Granulate is poured through a lid into a hot glue tank, and a metal neck leads it in. Your part is the front half of that neck.

Datum: the underside of the tank's cover, a 1 mm stainless sheet, at the front left corner of its opening. The opening is 160.1 mm in x and 82.1 mm in y. The rear half meets yours at y = 41, and the joints must be tight. Above, the closed lid presses a soft pad, 3 mm thick, on the neck's rim. The pad's underside is 42.3 mm high at x = 0 and falls evenly to 17.5 mm at x = 160. The rim should sink in by 0.5 to 1 mm. A plate under the lid comes down inside the neck, with its front edge at y = 3; as the lid swings up, that edge passes y = 2.5. Glue and air reach 200 °C. 100 a year.

Heat, glue and a tight joint to a stainless cover point to welding, so the part is 304 sheet of the cover's own thickness, 1 mm. The front wall's outside stands at y = 0.1, which leaves 1.9 mm beside the lid's plate, and 1.4 mm as it swings.

It is a U, 159.8 mm long and 40.9 mm deep, with two bends. A closed neck couldn't be folded in one piece without trapping the tool; a half comes off the press brake freely. It stands 2 mm through the cover, which gives the weld an edge to run on. The opening leaves a U of plain 160 by 41 mm only 0.1 mm of play, and a press brake holds about 0.1 mm either way at each bend, so such a U can come out 160.2 mm long, 0.1 mm too long to go in. The limits are therefore 159.6 to 160 mm in length and 40.8 to 41 mm in depth, and the part is drawn in the middle of both; the weld fills the 0.25 mm a side that this can leave. The rear half's designer is asked for the same sizes and limits, so that the two halves meet edge to edge.

The rim follows the pad, 42.8 mm high at one end and 18.5 mm at the other, and sinks in 0.5 to 0.95 mm. The slope stops 2.9 mm from each end. Over the bends the edge is level, so the laser cuts it straight and bending doesn't distort the sealing line.

CAD program (build123d, mm):

```python
"""Front collar. Half of the neck that leads from the lid into the tank.
The origin is the whole machine's; the brief's datum lies at x 256, y 86, z 442.4."""

import math
from types import SimpleNamespace as Sizes
from build123d import *

X, Y, Z = Vector(1, 0, 0), Vector(0, 1, 0), Vector(0, 0, 1)
DEPTH = 335
SHEET = 1.5
DECK = Sizes(x=206, z=497, slope=8.8, screws={"Hood back": (45, 165), "Deck": (240, 405, 545)}, screw_z=421, flanges=((30, 185), (222, 325), (365, 560)), foot=((355, 405), 41), foot_screw=(380, 32))
TANK = Sizes(x=(245, 425), y=(75, 275), z=(222, 440), parting=300, wall=8, corner=15, floor=(235, 246), pad=233, lugs=(266, 404), lug_out=22, fins=(-12, 10, 32, 54, 76), heater_z=230)  # 5 litres


def facing(at, normal):
    """A plane through a point. Its x is the piece's x, or the piece's y where it looks along x."""
    normal = Vector(normal).normalized()
    across = Y if abs(normal.X) > 0.9 else X
    return Plane(Vector(at), across - normal * across.dot(normal), normal)


def front(y):
    """A face at y that looks along -y; its spots are (x, z)."""
    return facing((0, y, 0), -Y)


def fold(plane, path, span, thick=SHEET):
    """Adds sheet that is bent along a path, with its metal on the path's left and an inside radius of one thickness."""
    right = [Vector(p) for p in path]
    ways = [(b - a).normalized() for a, b in zip(right, right[1:])]
    normals = [Z.cross(w) for w in ways]
    left = [p + (a + b) * thick / (1 + a.dot(b)) for p, a, b in zip(right, normals[:1] + normals, normals + normals[-1:])]
    with BuildSketch(plane.offset(min(span))) as section:
        Polygon(*right, *left[::-1], align=None)
        for k in range(1, len(path) - 1):
            inside, outside = (left[k], right[k]) if ways[k - 1].cross(ways[k]).Z > 0 else (right[k], left[k])
            fillet(section.vertices().sort_by_distance(inside)[0], thick)
            fillet(section.vertices().sort_by_distance(outside)[0], 2 * thick)
    extrude(section.sketch, abs(span[1] - span[0]), dir=plane.z_dir)


def deck_height(x):
    return DECK.z - (x - DECK.x) * math.tan(math.radians(DECK.slope))


GASKET = 3
TANK_COVER = Sizes(thick=1, x=(TANK.x[0] - 5, TANK.x[1] + 5), walls=(TANK.y[0] - 6, TANK.y[1] + 6), foot=26, top=TANK.z[1] + 0.8 * GASKET, spigot=2)  # top: the underside of the cover's sheet; spigot: how far the neck stands through it
COLLAR = Sizes(x=(256, 416), y=(86, 168), under=SHEET + GASKET - 0.9)  # the tank's metal neck; its rim lies so far under the deck, the machine's sloping top with which the closed lid is flush, and sinks into the lid's pad
EASE = 0.1  # the U lies so far inside COLLAR on its three outer sides, in the middle of its limits: 159.6 to 160 long, 40.8 to 41 deep
rear_half = False

(x0, x1), wall, middle, flat = COLLAR.x, COLLAR.y[rear_half], sum(COLLAR.y) / 2, 3
left, right, face = x0 + EASE, x1 - EASE, wall + (-EASE if rear_half else EASE)
path = [(left, middle), (left, face), (right, face), (right, middle)]
high, low = (round(deck_height(x) - COLLAR.under, 1) for x in (x0 + flat, x1))
with BuildPart() as collar:
    fold(Plane.XY, path[::-1] if rear_half else path, (TANK_COVER.top - TANK_COVER.spigot, high), TANK_COVER.thick)
    with BuildSketch(front(0)):
        Polygon((x0 + flat, high), (x1 - flat, low), (x1 + 1, low), (x1 + 1, high), align=None)
    extrude(amount=-DEPTH, mode=Mode.SUBTRACT)

result = collar.part
```
